This plate holds the left suspension and rear wheel on a robot's side. Datum: front wheel axis, x forward, z up, depth outward from the side plate.

- Side plate: 10 mm dowels, 8 proud, at (-187, 1), (-110, -9); M5 threads at (-183, 18), (-179, -20), (-113, 12), (-113, -30).
- Suspension block, outside: 6 mm dowels at (-195, -20), (-163, -20); M6 screws at (-192, -33), (-166, -33), (-205.8, -13.3), (-152.2, -13.3).
- Shell on top at z = 28: M4 screws from above at x = -200, -140, -123, -106, depth 4.
- Wheel slider, inside: M5 button-head screws at x = -356 and -318, z = -15 ± 7.5. They travel 4 mm back and 8 forward.

The wheel, 150 mm across, centre (-436, -15), starts at depth 9 and moves with the slider. It can take 2.5 kN upward at depth 45. Stay above z = -60. Mud. 300 a year.

A blow at the wheel acts up to 330 mm behind the front dowel, so the rear dowel carries 2.5 × 330 / 78 = 10.6 kN. Over 8 mm of plate that is about 135 MPa in the hole. The dowels take this shear; the M5 screws clamp the plate and hold it against the twist.

Plate and beam are one piece, 8 mm thick, since the wheel leaves only 9. The beam is 45 mm deep, from z = -37.5 to 7.5, and deepens from x = -300. At the front slots, 2,500 N × 130 mm on the slotted section gives about 130 MPa, and twist adds to it: 2,500 N × 41 mm from the plate's middle is 103 N m, or about 120 MPa of shear even in the unslotted 8 × 45 mm section. Together, √(130² + 3 × 120²) is about 250 MPa. 6061 yields at about 275 MPa and would have hardly any reserve, so the plate is 7075-T6, which yields at about 500 MPa. A beam only 30 mm deep would reach that at 2.5 kN, with 380 MPa of bending and 190 MPa of shear. A load test is still needed.

The rear pair of screw heads sits less than 1 mm ahead of the wheel's rim, so those slots are sunk 3 mm. The front slots keep full thickness.

Two windows lighten the plate between its fixings. It is milled from plate and anodised.

The part in CadQuery (millimetres):

```python
"""Left pod base. It is drawn with y up and mirrored at the end: in the result x is forward, y points down (the brief's -z) and z is the depth."""

import math
import cadquery as cq

SIDES = (-1, 1)
DOWEL_FIT = 0.02
IDLER_Z = -15
POD_FRONT = -100
POD_BOTTOM = -42
SHELF_Z = 28
POD_SCREWS = (-200, -140, -123, -106)
BASE_T, BASE_END, BEAM_H, BEAM_ROOT = 8, -372, 45, -300  # the beam deepens from its root on; with the twist, it bears about 250 MPa at 2.5 kN on the rear wheel, half its yield
BLOCK_AT = (-179, -20)
BLOCK_DOWELS = [(BLOCK_AT[0] + s * 16, BLOCK_AT[1]) for s in SIDES]
BLOCK_DOWEL_D = 6
BASE_SCREWS, BASE_WINDOWS = [(-183, 18), BLOCK_AT, (-113, 12), (-113, -30)], [(-146, 9, 48, 20), (-133, -20, 20, 28)]
BASE_DOWELS, BASE_DOWEL_D = [(-187, 1), (-110, -9)], 10  # they take the rear wheel's moment: 12.6 kN at 3 kN on the wheel, 160 MPa in shear; the screws only clamp
SLOT_BOLTS, SLOT_TRAVEL = [(x, IDLER_Z + s * 7.5) for x in (-356, -318) for s in SIDES], (-4, 8)
SUNK_BOLTS, SLOT_SINK = SLOT_BOLTS[:2], (10.5, 3)  # only the heads beside the wheel's rim are sunk; at the front slots the beam keeps its full thickness
STOP_R = 24
STOP_ANGLE = 55
BOGIES = {"rear": ((-192, -33), -292, -1, 8), "front": ((-166, -33), -134, 1, 12)}  # pivot, roller's x, way, swing
LEAD_IN = 0.4
THREAD_PITCH = {3: 0.5, 4: 0.7, 5: 0.8, 6: 1, 8: 1.25}
CLEARANCE = {3: 3.4, 4: 4.5, 5: 5.5, 6: 6.6, 8: 9}


def polar(radius, degrees):
    return radius * math.cos(math.radians(degrees)), radius * math.sin(math.radians(degrees))


def outline(corners):
    """A sketch through corners (x, y), or (x, y, radius) where they are rounded."""
    points = [corner[:2] for corner in corners]
    sketch = cq.Sketch().polygon(points + points[:1])
    for x, y, *radius in corners:
        if radius:
            sketch = sketch.reset().vertices(cq.selectors.NearestToPointSelector((x, y, 0))).fillet(radius[0])
    return sketch.reset()


def seat(part, plane, points, d):
    """Bores for dowels, with their lead-in."""
    return part.copyWorkplane(plane).pushPoints(points).cskHole(d, d + 2 * LEAD_IN, 90)


def tap(part, plane, points, d, depth):
    """Blind tapped holes, drilled two pitches deeper than their thread."""
    part = part.copyWorkplane(plane).pushPoints(points).hole(d, depth)
    return part.copyWorkplane(plane).pushPoints(points).hole(d - THREAD_PITCH[d], depth + 2 * THREAD_PITCH[d])


def stop_post(bogie):
    (x, z), _, way, _ = BOGIES[bogie]
    return x + way * polar(STOP_R, STOP_ANGLE)[0], z + polar(STOP_R, STOP_ANGLE)[1]


BOGIE_POSTS = [BOGIES[bogie][0] for bogie in BOGIES] + [stop_post(bogie) for bogie in BOGIES]

top = cq.Workplane("XY", origin=(0, 0, BASE_T))
under = cq.Workplane(cq.Plane(origin=(0, 0, 0), xDir=(1, 0, 0), normal=(0, 0, -1)))  # its y points down
shelf = cq.Workplane("ZX", origin=(0, SHELF_Z, 0))

low, high = IDLER_Z - BEAM_H / 2, IDLER_Z + BEAM_H / 2
profile = outline(
    [
        (BASE_END, low, 5),
        (BEAM_ROOT, low, 20),
        (-215, POD_BOTTOM - 2, 10),
        (POD_FRONT, POD_BOTTOM - 2, 5),
        (POD_FRONT, SHELF_Z),
        (-212, SHELF_Z, 3),
        (-245, high, 20),
        (BASE_END, high, 5),
    ]
)
base = cq.Workplane("XY").placeSketch(profile).extrude(BASE_T)
for x, z, long, tall in BASE_WINDOWS:
    window = cq.Workplane("XY").box(long, tall, BASE_T, centered=(True, True, False)).edges("|Z").fillet(6)
    base = base.cut(window.translate((x, z, 0)))

for wide, deep, bolts in ((CLEARANCE[5], BASE_T, SLOT_BOLTS), (*SLOT_SINK, SUNK_BOLTS)):
    base = (
        base.copyWorkplane(top)
        .pushPoints([(x + sum(SLOT_TRAVEL) / 2, z) for x, z in bolts])
        .slot2D(SLOT_TRAVEL[1] - SLOT_TRAVEL[0] + wide, wide)
        .cutBlind(-deep)
    )

base = base.copyWorkplane(top).pushPoints(BASE_SCREWS).hole(CLEARANCE[5])
base = seat(base, under, [(x, -y) for x, y in BASE_DOWELS], BASE_DOWEL_D + DOWEL_FIT)
base = seat(base, top, BLOCK_DOWELS, BLOCK_DOWEL_D + DOWEL_FIT)
base = base.copyWorkplane(top).pushPoints(BOGIE_POSTS).hole(6)
base = tap(base, shelf, [(BASE_T / 2, x) for x in POD_SCREWS], 4, 8.2)

result = base.mirror("XZ")
```
